The stem of a bonder's mouse moves in a square window under the mouse. Two equal shutters, one above the other and at right angles, keep things from falling in. Measured from one shutter's pivot:

- Pivot post: 10 mm in diameter.
- Window: 96 x 96 mm, its centre 155 mm away.
- Stem: 10 mm in diameter, anywhere within ±42 mm of that centre in both directions. It alone moves the shutter.
- Stop posts: 10 mm in diameter, 60 mm toward the window and 75 mm to either side. The shutter must rest on them at 9°, just after the stem has stopped.
- The gap between the fixed guides is 1.5 mm high.
- A 152 mm disc on the stem covers what lies round it. The two shutters together close the rest.
- The hand should hardly feel them.
- 400 a year.

A slot just as wide as the stem would swing the shutter by atan(42/113) = 20° at the near corner. The disc already covers the middle, so the slot can be much wider, and the swing drops to 8.5°.

The slot therefore tapers, from about 61 mm near the pivot to 35 mm at the far end. Its flanks stand at 8.5°. With the stem at full sideways travel, the flank lies along the stem's other direction, and the stem slides past without moving the shutter. It has 0.5 mm of room in the slot's outline.

The fan round it is about 160 mm wide, so it still covers the window's far corners when swung. Its shoulders narrow toward the pivot and meet the stop posts at 9°.

It is laser-cut from 1 mm acetal, which slides easily and leaves 0.5 mm of play in the gap. The pivot hole is 10.3 mm.

The slot's two corners nearest the pivot are cut off, by 8 mm along each side of the outline that the program then widens by 5.5 mm. With whole corners, the pair can leave a hole beside the disc. When the stem has been in the window's corner nearest both pivots and then runs 52 mm along the edge, it crosses one slot and leaves that shutter behind. The slots' crossing then reaches 80 mm from the stem, and the disc only 76 mm, so about 4 mm stands open. With the corners cut off, the crossing stays within 73 mm of the stem, and the swing stays at 8.5°.

The part in CadQuery (millimetres):

```python
"""Mouse shutter."""

import math
import cadquery as cq

FINE_TRAVEL = 14
MOUSE_RATIO = 6
MOUSE_REACH = FINE_TRAVEL * MOUSE_RATIO / 2
STEM_NECK = 10
SHUTTER_ARM, SHUTTER_DRAG, SHUTTER_SWING, SHUTTER_T, SHUTTER_EYE = 155, 8.5, 9, 1, 9  # the stem drags it not quite to its stops
SHUTTER_POST_D = 10
SLOT_CORNER = 8  # cut off the slot's corners nearest the pivot, along each side, so that the slots' crossing stays under the disc
SHUTTER_WINDOW, SHUTTER_STOP = MOUSE_REACH + STEM_NECK / 2 + 1, (75, 95)  # half its width; a post at the end of the swing


def mirrored(half, *middle):
    """A whole outline from its right half, listed from front to rear."""
    return [*middle, *half, *[(-p[0], *p[1:]) for p in reversed(half)]]


def prism(corners, height):
    """Extrudes corners (x, y, radius) upwards from the XY plane."""
    body = cq.Workplane("XY").polyline([c[:2] for c in corners]).close().extrude(height)
    for x, y, radius in corners:
        body = body.edges("|Z").edges(cq.selectors.NearestToPointSelector((x, y, height / 2))).fillet(radius)
    return body


def shutter_point(x, y, angle):
    """A point of the deck's window as the shutter sees it from its pivot, when it has swung by the angle."""
    a, v = math.radians(angle), y - SHUTTER_ARM
    return x * math.cos(a) + v * math.sin(a), v * math.cos(a) - x * math.sin(a)


def make_mouse_shutter():
    """The stem swings two of these fans aside, one each way, by the flanks of their slots; the disc on the stem covers the gap where the slots cross"""
    reach, neck, lap = MOUSE_REACH, STEM_NECK / 2 + 0.5, SHUTTER_WINDOW + 0.5
    post_x, post_y = shutter_point(*SHUTTER_STOP, SHUTTER_SWING)
    spread = math.atan2(post_x, -post_y) - math.asin((SHUTTER_EYE + SHUTTER_POST_D / 2) / math.hypot(post_x, post_y))
    apex, shoulder = SHUTTER_EYE / math.sin(spread), shutter_point(lap, lap + 10, -SHUTTER_DRAG)[1]
    fan = [(*shutter_point(lap, -lap - 3, -SHUTTER_SWING), 8), *[((apex - y) * math.tan(spread), y, 10) for y in (shoulder, post_y + 12)],
           (SHUTTER_EYE + 3, -40, 20), (SHUTTER_EYE, SHUTTER_EYE, SHUTTER_EYE - 1)]
    near_x, near_y = shutter_point(reach, reach + 9, SHUTTER_DRAG)
    slot = [shutter_point(reach, -reach - 1, SHUTTER_DRAG), shutter_point(reach, reach + 9 - SLOT_CORNER, SHUTTER_DRAG), (near_x - SLOT_CORNER, near_y)]
    shutter = prism(mirrored(fan, (0, -SHUTTER_ARM - lap - 30, 130)), SHUTTER_T)
    slot_cutter = cq.Workplane("XY").polyline(mirrored(slot)).close().offset2D(neck).extrude(SHUTTER_T)
    eye_cutter = cq.Workplane("XY").circle(SHUTTER_POST_D / 2 + 0.15).extrude(SHUTTER_T)
    return shutter.cut(slot_cutter).cut(eye_cutter)


result = make_mouse_shutter()
```
